- Reduction gear for a toy's wheel drive. The same gear serves as first and second intermediate in two gearboxes: 400,000 a year.
- Each mesh reduces 3.2 to 1 at 10.5 mm between centres, module 0.5, 20° pressure angle.
- Mates: a 10-tooth nylon motor pinion, another gear of this kind, and a 32-tooth nylon output gear with a 3 mm face. The nylon pinion has a profile shift of +0.35, the output gear −0.35.
- Turns freely on a fixed 2 mm steel pin, between faces 6.4 mm apart, in a case 17 mm wide inside.
- Worst torque 0.024 N m, in the second position at motor stall. Fastest speed about 3,900 rpm, in the first.
- Greased, closed case, indoors.

At 400,000 a year, one gear that fits both positions saves a mould. I mould it in acetal, which slides well on a steel pin and against nylon.

The large gear has 32 teeth and a 2.4 mm face; the small one has 10 teeth and brings the length to 6 mm, leaving 0.2 mm of play at each end. Ten teeth would be badly undercut, so they are shifted by +0.35 and the large gear by −0.35. The shifts cancel and the centres stay at 10.5 mm.

At stall the small teeth carry 0.0243 N m / 2.5 mm = 9.7 N over 3 mm, about 26 MPa with a form factor of 0.25. Acetal stands that for short stalls.

The bore is 2.12 mm. A ring-shaped recess thins the web to 1.4 mm, close to the rim's thickness under the teeth, so the gear shrinks evenly and stays round.

The model, in CadQuery:

```python
"""Compound gear."""

import math
import cadquery as cq

LEAD_IN = 0.3
MODULE = 0.5
PINION_TEETH = 10
WHEEL_TEETH = 32
SHIFT = 0.35
BACKLASH = 0.08
PIN_D = 2
GEAR_BORE = PIN_D + 0.12
GEAR_FACE = 2.4
GEAR_LENGTH = 6


def cos(degrees):
    return math.cos(math.radians(degrees))


def sin(degrees):
    return math.sin(math.radians(degrees))


def tan(degrees):
    return math.tan(math.radians(degrees))


def polar(r, degrees):
    return r * cos(degrees), r * sin(degrees)


def toothed(teeth, shift):
    """The outline of a 20 degree spur gear, with a tooth on +x."""
    pitch = MODULE * teeth / 2
    base, root, tip = pitch * cos(20), pitch + MODULE * (shift - 1.25), pitch + MODULE * (min(shift, 0.2) + 1)

    def involute(r):
        a = math.acos(min(base / r, 1))
        return math.degrees(math.tan(a) - a)

    def half(r):
        thickness = MODULE * (math.pi / 2 + 2 * shift * tan(20)) - BACKLASH / 2
        return math.degrees(thickness / (2 * pitch)) + involute(pitch) - involute(r)

    def at(r, way, k):
        return polar(r, 360 * k / teeth + way * half(r))

    start = max(base, root)
    radii = [start + (tip - start) * k / 3 for k in range(4)]
    profile = cq.Workplane("XY").moveTo(*at(root, -1, 0))
    for k in range(teeth):
        profile = (
            profile.lineTo(*at(start, -1, k))
            .spline([at(r, -1, k) for r in radii[1:]], includeCurrent=True)
            .lineTo(*at(tip, 1, k))
            .spline([at(r, 1, k) for r in radii[-2::-1]], includeCurrent=True)
            .lineTo(*at(root, 1, k))
            .lineTo(*at(root, -1, k + 1))
        )
    return profile.close()


wheel = toothed(WHEEL_TEETH, -SHIFT).extrude(GEAR_FACE)
pinion = toothed(PINION_TEETH, SHIFT).extrude(GEAR_LENGTH)

# cores the web
core = (
    cq.Workplane("XZ")
    .polyline([(3.6, GEAR_FACE + 1), (3.7, GEAR_FACE - 1), (5.8, GEAR_FACE - 1), (5.9, GEAR_FACE + 1)])
    .close()
    .revolve(360, (0, 0, 0), (0, 1, 0))
)

result = (
    wheel.cut(core)
    .union(pinion)
    .faces("<Z")
    .workplane(origin=(0, 0, 0))
    .hole(GEAR_BORE)
    .faces("<Z")
    .edges("%CIRCLE")
    .chamfer(LEAD_IN)
)
```
